Inside a robot's wrist, a small shaft takes the drive from a mitre gear to the cam of a reducer, at up to 6,100 rpm and 0.55 N m. From the point where the two gear axes cross, the gear (6 mm bore, M3 set screw at 11.8 mm) ends at 15 mm, two 6 × 13 × 5 mm bearings lie at 15 to 20 and 22.8 to 27.8 mm, and the cam (6 mm bore, M3 set screw at 30.75 mm) fills 28.5 to 38.5 mm; the first 6 mm must stay clear. The bearings' outer rings slide in a sleeve with a land between them, so the shaft assembly must hold itself lengthways, in grease, and 2,000 a year are wanted.

Gear, bearings and cam all have a 6 mm bore, so the shaft is one straight diameter from 7 to 38.5 mm, turned from C45 bar. Torsion is low: even for a 5.5 mm core, 16 × 550 / (π × 5.5³) = 17 MPa.

The outer rings slide, so the inner rings should grip. I make the shaft 6.004 mm for a light press.

Something has to stop it lengthways. A collar 8 mm across and 0.7 mm wide fills the gap between outer bearing and cam. The gear closes the other end, so the bearings and the sleeve's land are shut in between the two. The collar also gives the cam its position.

At a 3 mm radius the set screws must hold about 180 N. Each bears on a milled flat 0.5 mm deep and 4.4 mm long, which also keeps any burr below the surface when gear or cam is pulled off. Both flats face the same way and are milled in one set-up.

The part in build123d (millimetres):

```python
"""Flange input shaft."""

import math
from collections import namedtuple
from build123d import *

def polar(radius, angle, at=(0, 0)):
    return at[0] + radius * math.cos(math.radians(angle)), at[1] + radius * math.sin(math.radians(angle))


LIGHT_OVERSIZE = 0.004
PITCH = {2.5: 0.45, 3: 0.5, 4: 0.7, 5: 0.8, 6: 1, 8: 1.25, 10: 1.5}  # ISO metric coarse
POINT = math.tan(math.radians(20))  # of a 140 degree drill
CAM_W = 5.5
CAM_HUB_L = 4.5
MITRE_BACK = 15
SHAFT_BEARING = (6, 13, 5)
J6_SEAT = 38.5
J6_CAM_SCREW = J6_SEAT - CAM_W - CAM_HUB_L / 2


def point(axis, spot, level):
    u, v = spot
    return {"X": Vector(level, u, v), "Y": Vector(u, level, v), "Z": Vector(u, v, level)}[axis[-1]]


def sense(up):
    return -1 if up[0] == "-" else 1


def plane(axis, level=0):
    return {"X": Plane.YZ.offset(level), "Y": Plane.XZ.offset(-level), "Z": Plane.XY.offset(level)}[axis[-1]]


def seat(up, level=0, spot=(0, 0)):
    """A place on a face, with its z along up."""
    return Plane(point(up, spot, level), point(up, (1, 0), 0), point(up, (0, 0), sense(up))).location


def corners(points):
    """The circles that round the corners (u, v, radius) of an anticlockwise polygon."""
    circles = []
    for before, (u, v, radius), after in zip(points[-1:] + points[:-1], points, points[1:] + points[:1]):
        heading = math.atan2(v - before[1], u - before[0])
        turn = math.remainder(math.atan2(after[1] - v, after[0] - u) - heading, math.tau)
        radius = math.copysign(radius, turn)
        circles.append((*polar(radius / math.cos(turn / 2), math.degrees(heading + turn / 2) + 90, (u, v)), radius))
    return circles


def oblong(u0, u1, v0, v1, radius):
    return corners([(u0, v0, radius), (u1, v0, radius), (u1, v1, radius), (u0, v1, radius)])


def arcs(circles, inset=0):
    """Start, middle and end of each arc of the outline that runs anticlockwise round circles, straight between them."""
    if len(circles) == 1:
        return [[polar(circles[0][2] - inset, start + angle, circles[0]) for angle in (0, 90, 180)] for start in (0, 180)]
    normals = [math.degrees(math.atan2(d - b, c - a) - math.acos((r - s) / math.hypot(c - a, d - b)))
               for (a, b, r), (c, d, s) in zip(circles, circles[1:] + circles[:1])]
    found = []
    for k, (u, v, radius) in enumerate(circles):
        sweep_angle = (normals[k] - normals[k - 1]) % math.copysign(360, radius)
        found.append([polar(radius - inset, normals[k - 1] + f * sweep_angle, (u, v)) for f in (0, 0.5, 1)])
    return found


def chain(bends):
    """The closed line through arcs (start, middle, end), straight where they don't meet."""
    edges = []
    for (start, middle, end), following in zip(bends, bends[1:] + bends[:1]):
        if math.dist(start, end) > 0.001:
            edges.append(Edge.make_three_point_arc(start, middle, end))
        if math.dist(end, following[0]) > 1e-6:
            edges.append(Edge.make_line(end, following[0]))
    return Wire(edges)


def outline(circles, inset=0, on=Plane.XY):
    return on * Face(chain(arcs(circles, inset)))


def prism(circles, axis, start, end, inset=0):
    with BuildPart() as body:
        extrude(outline(circles, inset, plane(axis, start)), amount=end - start, dir=point(axis, (0, 0), 1))
    return body.part


def revolved(points, axis="Z", spot=(0, 0)):
    """A round body from its half section, anticlockwise: (radius, level) or (radius, level, corner radius)."""
    with BuildPart() as body:
        revolve(outline(corners([(*p, 0)[:3] for p in points]), on=Plane.XZ), Axis.Z)
    return body.part.moved(seat("+" + axis, 0, spot))


Cut = namedtuple("Cut", "kind name up spots size top floor cored mouth", defaults=(0, None))


def pocket(name, up, span, radius, top, floor):
    return Cut("pocket", name, up, [], (*span, radius), top, floor)


def pilot_hole(cut):
    """Diameter and full depth of the hole that is drilled first."""
    depth = abs(cut.top - cut.floor)
    if cut.kind == "tap":
        return round(cut.size - PITCH[cut.size], 2), depth + 1.6 * PITCH[cut.size]
    return (cut.size - 0.2, depth + 0.7) if cut.kind == "ream" else (cut.size, depth)


def taken_by(cut, frame):
    """The solids that a feature takes away."""
    if cut.kind in ("face", "pocket"):
        return [prism(oblong(*(*cut.size, 0)[:5]), cut.up[1], cut.floor, cut.top).moved(frame)]
    radius, depth = cut.size / 2, abs(cut.top - cut.floor)
    if cut.kind == "slot":
        return [prism([(*spot, radius) for spot in cut.spots], cut.up[1], cut.floor, cut.top).moved(frame)]
    if cut.kind in ("undercut", "groove"):
        return [revolved([(radius, -depth), (cut.cored / 2, -depth), (cut.cored / 2, 0), (radius, 0)]).moved(frame * seat(cut.up, cut.top))]
    section = [(0, -depth), (radius, -depth)]
    if cut.kind in ("drill", "ream", "tap"):
        first, deep = pilot_hole(cut)
        section = [(0, -deep - POINT * first / 2), (first / 2, -deep)] + [(first / 2, -depth), (radius, -depth)] * (first < cut.size)
    section += [(radius, -cut.mouth), (radius + cut.mouth, 0)] if cut.mouth else [(radius, 0)]
    tool = revolved(section + [(0, 0)])
    return [tool.moved(frame * seat(cut.up, cut.top, spot)) for spot in cut.spots]


def machine(cuts, frame=Location()):
    """Cuts the features from the part that is being built, side by side."""
    for up in dict.fromkeys(cut.up for cut in cuts):
        add([tool for cut in cuts if cut.up == up for tool in taken_by(cut, frame)], mode=Mode.SUBTRACT)


def chamfered(section):
    points = []
    for before, here, after in zip(section[-1:] + section[:-1], section, section[1:] + section[:1]):
        if len(here) == 2:
            points.append(here)
        else:
            points += [tuple(a + (b - a) * here[2] / math.dist(here[:2], other[:2]) for a, b in zip(here[:2], other)) for other in (before, after)]
    return points


J6_CAM_HUB = J6_SEAT - CAM_W - CAM_HUB_L
SLEEVE_END = J6_CAM_HUB - 0.7
SHAFT_R = (SHAFT_BEARING[0] + LIGHT_OVERSIZE) / 2
SHAFT_COLLAR = 4
FLAT_DEPTH, FLAT_LENGTH = 0.5, 4.4
MITRE_SCREW = MITRE_BACK - 3.2


def collared(start, stop, end):
    """A wrist shaft's section from its collar on."""
    return [(SHAFT_R, start), (SHAFT_COLLAR, start), (SHAFT_COLLAR, stop), (SHAFT_R, stop), (SHAFT_R, end, 0.4), (0, end)]


def flats(**levels):
    """Where the set screws bear."""
    return [pocket(f"flat for the {name}", "+Y", (-6, 6, z - FLAT_LENGTH / 2, z + FLAT_LENGTH / 2), 2, SHAFT_R + 0.1, SHAFT_BEARING[0] / 2 - FLAT_DEPTH) for name, z in levels.items()]


FLANGE_SHAFT = [(0, 7), (SHAFT_R, 7, 0.4), *collared(SLEEVE_END, J6_CAM_HUB, J6_SEAT)]
FLANGE_SHAFT_CUTS = flats(gear=MITRE_SCREW, cam=J6_CAM_SCREW)
section = FLANGE_SHAFT
cuts = FLANGE_SHAFT_CUTS

with BuildPart() as piece:
    with BuildSketch(Plane.XZ):
        Polygon(*chamfered(section), align=None)
    revolve(axis=Axis.Z)
    if cuts:
        machine(cuts)

result = piece.part
```
